A control box on an outdoor robot, 240 x 315 mm outside, needs a removable cover through which a fitter can see the boards. It rests on six posts with M4 threads. From the box's centre they stand 108.5 mm to each side, at 149.5, -37 and -149.5 mm along its length. A foam seal lies between cover and box wall. Behind the rear wall, the head of a stop button begins 10 mm away. Temperatures run from 5 to 45 °C, with sun and rain; build 12 a year.

The cover must be clear, and acrylic both stands sunlight and leaves the laser with a clean edge. Polycarbonate is tougher but chars when cut. A flat 4 mm sheet needs no mould or bend.

It is 244 x 319 mm, 2 mm over the box on every side, which covers the wall's edge and stays well clear of the stop button. The corners are rounded to 4 mm.

Acrylic grows about 0.07 mm per metre and degree. Between posts 299 mm apart, 40 degrees make 0.8 mm, or 0.4 at each end. The holes are therefore 5 mm for M4 screws, which leaves 0.5 mm all round. The posts take the screws' squeeze, so the sheet isn't bent over the seal. The screws have sealing rings and go in dry, because thread locker cracks acrylic.

CAD program (build123d, mm):

```python
"""Lid."""

from build123d import *

BOX = (240, 315, 102)
LID_POST_IN = (11.5, 8)
LID_MID_Y = -37
LID_T = 4  # clear lid on a foam gasket
LID_OVER = 2
BOTH = (1, -1)
CLEAR = {3: 3.4, 4: 4.5, 5: 5.5, 6: 6.6, 8: 8.4}


def corners(a, b):
    return [(i * a / 2, j * b / 2) for i in BOTH for j in BOTH]


LID_POSTS = corners(BOX[0] - 2 * LID_POST_IN[0], BOX[1] - 2 * LID_POST_IN[1]) + [(s * (BOX[0] / 2 - LID_POST_IN[0]), LID_MID_Y) for s in BOTH]

with BuildPart() as part:
    with BuildSketch():
        RectangleRounded(BOX[0] + 2 * LID_OVER, BOX[1] + 2 * LID_OVER, 4)
        with Locations(*LID_POSTS):
            Circle(CLEAR[4] / 2 + 0.25, mode=Mode.SUBTRACT)
    extrude(amount=LID_T)

result = part.part
```
